Forty times a year we need a support for the free end of a ball screw, 50 mm thick and 2.8 m long, that turns at 1000 rpm in the cross beam of a punch press. It stands on the web of a channel, 70 mm from the screw's axis, midway between flanges 132 mm apart and 145 mm deep, where oil mist and metal dust settle. From their face toward the screw, two angular contact bearings of 30 x 62 x 16 mm reach 32 mm outward and a 45 mm nut, flush with the screw's end, another 10 mm, while the full 50 mm diameter starts 3 mm inward; the support must keep the screw's end from tilting, and in the worst case takes the whole drive thrust of 4.2 kN toward the motor.

This end has to hold the screw in line as well as carry it. I estimate that the screw whirls at 1750 rpm with both ends held against tilting. If this end could tilt, that would fall to 1750 x (3.93 / 4.73)² = 1210 rpm, close to the working speed. So both bearings sit side by side in one 62 mm seat.

The housing is milled from C45 and bored. The seat is 50 mm deep, so the nut and the screw's end lie 8 mm inside the outer face. It ends at a shoulder 6 mm thick, whose 54 mm bore clears the screw by 2 mm all round. The thrust shears that shoulder with only 4200 / (π x 62 x 6) = 3.6 MPa.

At 130 mm wide the block leaves 1 mm to each flange. Four M8 screws, sunk from the channel's open side, hold it to the web.

The housing does not keep out the oil mist and metal dust: its seat is open at the outer face, and the shoulder leaves a 2 mm gap round the screw. Open bearings would soon wear here, so I call for a matched pair with seals on both sides, in the same 30 x 62 x 16 mm. They come filled with grease, so the housing needs neither a cover nor a grease port.

CAD program (CadQuery, mm):

```python
"""X end housing.

The origin lies on the screw's axis, at the bearings by the motor; z runs toward the motor.
The face of this end's bearings toward the screw is at z = -2838, and the channel's web at y = -70.
"""

import cadquery as cq

# The X feed
LENGTH = 2832
BASE = 70
END_BEARINGS = 2

SCREW_BEARING = (30, 62, 16)  # a matched pair, sealed on both sides
BEARING_SHOULDER = 54
END_HOUSING = (130, 24, 6)
BOLT = 8
CLEARANCE = {8: 9}
CAP_HEAD = {8: 13}

half = END_HOUSING[0] / 2
z = (-LENGTH - END_HOUSING[1] - END_BEARINGS * SCREW_BEARING[2], -LENGTH)
bearing_top = -LENGTH - END_HOUSING[2]

body = (
    cq.Workplane("XY", origin=(0, 0, z[0]))
    .center(0, (half - BASE) / 2)
    .rect(2 * half, half + BASE)
    .extrude(z[1] - z[0])
    .edges("|Z and >Y")
    .chamfer(3)
)

# Round bores along the screw
shoulder = cq.Workplane("XY", origin=(0, 0, z[0])).circle(BEARING_SHOULDER / 2).extrude(z[1] - z[0])
bearings = cq.Workplane("XY", origin=(0, 0, z[0])).circle(SCREW_BEARING[1] / 2).extrude(bearing_top - z[0])
body = body.cut(shoulder).cut(bearings)

# Clearance holes, counterbored from the top for cap screws
result = (
    body.copyWorkplane(cq.Workplane("ZX", origin=(0, half, sum(z) / 2)))
    .rarray(30, END_HOUSING[0] - 2.5 * BOLT, END_BEARINGS, 2)
    .cboreHole(CLEARANCE[BOLT], CAP_HEAD[BOLT] + 2, half + BASE - 25)
)
```
